This part of a spin coater, 200 a year, holds a 76.2 mm wafer of 4 g by its back at up to 8,000 rpm, runs up at 2,000 rpm/s, and pulls off by hand for washing in acetone. In mm from the shoulder of the vertical drive shaft, up positive, the shaft has a 7.99 nose up to 20, truly cylindrical over 17 of that, with a 3 mm vacuum bore and an 8 × 1.5 O-ring round it, and two flats 8.4 apart down to −6; a slinger lies at −6.5, a fixed collar of 30.6 inside and 33 outside diameter ends at 13.2, and the wafer's back lies at 23.5. A wafer 1 mm off centre, which pulls sideways with 2.8 N, must stay put at 58 kPa of vacuum, the runout under its edge may be 0.05 mm, and no resist may be drawn beneath it.

Vacuum from below leaves the coated face alone. The supporting face is 58 mm across inside its chamfer, so the wafer overhangs it by 9.1 mm and resist flies off before it reaches the suction. A ring groove, 49 mm over its outer edge, gives 1,886 mm² × 0.058 = 109 N; at a friction of 0.2 that resists 22 N against 2.8.

I turn it from 6061. Flange and face have some 0.000045 kg m², so the run-up takes 0.009 N m; steel would need nearly three times that.

The bore is honed to 8 mm. With 0.01 mm of play over 17 mm, the wafer's edge can run out by 0.01 / 17 × 76.2 = 0.045 mm, just inside the limit; a looser pair exceeds it. An H6 bore may reach 8.009 mm, and 0.019 / 17 × 76.2 = 0.085 mm is 0.035 too much. So H6 won't do: each bore must be honed to its own shaft, with 0.01 mm of play at most, and the runout is to be tested. The face is lapped, and hard anodising protects it; the bore is masked, as a coat 0.03 mm thick would narrow it by as much and take up all its play.

An 8.5 mm slot with ramped mouth drops over the flats 2.5 mm before the O-ring grips, so the chuck still turns freely while the user finds them. The 75 mm flange roofs the collar and clears it by 2.8 mm.

The part in build123d (millimetres):

```python
"""Chuck, from its foot up: z = 0 lies 6 below the shaft's shoulder."""

import math
from build123d import *

UP = (Align.CENTER, Align.CENTER, Align.MIN)
BREAK = 0.5  # chamfer on machined edges
NOSE_D = 8
NOSE_L = 20
DRIVE_AF = 8.4
DRIVE_H = 6
DRIVE_PLAY = 0.1
DRIVE_LEAD, DRIVE_LEAD_ANGLE = 0.5, 30  # ramps at the slot's mouth
CHUCK_D, CHUCK_T, FACE_D, FACE_H = 75, 4, 59, 3.5  # the wafer overhangs the face, so that no resist is drawn under it
RING_GROOVE_D, GROOVE_W, GROOVE_DEPTH, CHUCK_HOLE = 48, 1, 0.5, 2
HUB_D, HUB_L, HUB_DRILL, HUB_LEAD_L = 20, 22, 7.5, 0.75
HUB_BORE_L, HUB_DRILL_L = DRIVE_H + NOSE_L - 0.5, DRIVE_H + NOSE_L + 0.5
O_GROOVE_D, O_GROOVE_W = 10.3, 2
O_GROOVE_Z = DRIVE_H + NOSE_L - 3.5  # the chuck turns freely until it drops on the flats, and only then meets its O-ring
CHUCK_H = HUB_L + CHUCK_T + FACE_H


def rims(part, d):
    """A turned part's circular edges of one diameter, from the lowest up."""
    return part.edges().filter_by(GeomType.CIRCLE).filter_by(lambda edge: math.isclose(edge.radius, d / 2)).sort_by(Axis.Z)


flank, ramp = (DRIVE_AF + DRIVE_PLAY) / 2, DRIVE_LEAD / math.tan(math.radians(DRIVE_LEAD_ANGLE))
with BuildPart() as chuck:
    for d, z, height in ((HUB_D, 0, HUB_L), (CHUCK_D, HUB_L, CHUCK_T), (FACE_D, HUB_L + CHUCK_T, FACE_H)):
        with Locations((0, 0, z)):
            Cylinder(d / 2, height, align=UP)
    chamfer([rims(chuck, HUB_D)[0], *rims(chuck, CHUCK_D), rims(chuck, FACE_D)[-1]], BREAK)
    Cylinder(HUB_DRILL / 2, HUB_DRILL_L, align=UP, mode=Mode.SUBTRACT)
    with BuildSketch(Plane.XZ):  # honed to the shaft's nose with 0.01 of play at most, with a lead-in
        Polygon((0, 0), (DRIVE_AF / 2, 0), (DRIVE_AF / 2, DRIVE_H), (NOSE_D / 2, DRIVE_H + HUB_LEAD_L), (NOSE_D / 2, HUB_BORE_L), (0, HUB_BORE_L), align=None)
    revolve(axis=Axis.Z, mode=Mode.SUBTRACT)
    Hole(CHUCK_HOLE / 2)
    with Locations((0, 0, O_GROOVE_Z)):
        Cylinder(O_GROOVE_D / 2, O_GROOVE_W, mode=Mode.SUBTRACT)
    with BuildSketch(Plane.YZ):  # drive slot
        Polygon((0, 0), (flank + DRIVE_LEAD, 0), (flank, ramp), (flank, DRIVE_H), (0, DRIVE_H), align=None)
        mirror(about=Plane.YZ)
    extrude(amount=HUB_D / 2, both=True, mode=Mode.SUBTRACT)
    with BuildSketch(Plane.XY.offset(CHUCK_H)):  # vacuum grooves, under a SEMI M1 wafer of 76.2
        Circle((RING_GROOVE_D + GROOVE_W) / 2)
        Circle((RING_GROOVE_D - GROOVE_W) / 2, mode=Mode.SUBTRACT)
        Rectangle(RING_GROOVE_D, GROOVE_W)
        Rectangle(GROOVE_W, RING_GROOVE_D)
    extrude(amount=-GROOVE_DEPTH, mode=Mode.SUBTRACT)

result = chuck.part
```
